Each battery pack has three 18650 cells in series, and we need the piece that takes the current from an outer cell to its lead. One goes on the pack's plus end and one on its minus end; with two packs to a product that makes 12,000 a year.

From the cell's axis: the plus button is 6.6 mm across and level with an insulating ring round it, while the minus end is flat. The lead, AWG20, comes to a point 13.9 mm outward and 3.5 mm to the side. The piece lies in a slot 12 mm wide through the cell holder's 1 mm floor. It carries 3.3 A steadily, and the pack's protection trips at 7.5 A. It is joined to the cell without heating the cell through, and bears no weight.

The joint to the cell has to be a spot weld, since soldering would heat the cell. That calls for thin metal with some resistance of its own: 0.2 mm steel DC01, from nickel-plated coil so that it also solders and its faces do not rust. A simple blanking die cuts it in one stroke.

The body is 6 mm wide and starts 4 mm beyond the cell's axis, so it covers nearly all of the button and leaves room for the weld points. It then steps sideways to a tail 4 mm wide, centred on the lead's point. The step keeps the solder joint away from the weld.

The tail is the narrowest place, 4 x 0.2 = 0.8 mm². Over 14 mm that is 0.14 x 0.014 / 0.8 = 2.5 mΩ, or 27 mW at 3.3 A.

The piece is flat, so turned over it also fits the pack's other end. Corners have 1 mm radii, to spare the insulation nearby.

The model, in CadQuery:

```python
"""End strip. The origin lies on the middle cell's axis; the axis of the outer cell, which the strip is welded to, is at x = 19.6."""

import cadquery as cq

CELL_PITCH = 19.6
STRIP_T, STRIP_W, STRIP_TAIL = 0.2, 6, (33.5, 3.5)


def strip_edge(cells):
    """Corners (x, y) of a strip over one cell or two, with its solder tail."""
    start, (x, y), half = CELL_PITCH * (2 - cells) - 4, STRIP_TAIL, STRIP_W / 2
    return [(start, -half), (x - 7, -half), (x - 3, y - 2), (x + 2, y - 2), (x + 2, y + 2), (x - 6, y + 2), (x - 9, half), (start, half)]


cells = 1

strip = (
    cq.Workplane("XY")
    .polyline(strip_edge(cells))
    .close()
    .extrude(STRIP_T)
    .edges("|Z")
    .fillet(1)
)

result = strip
```
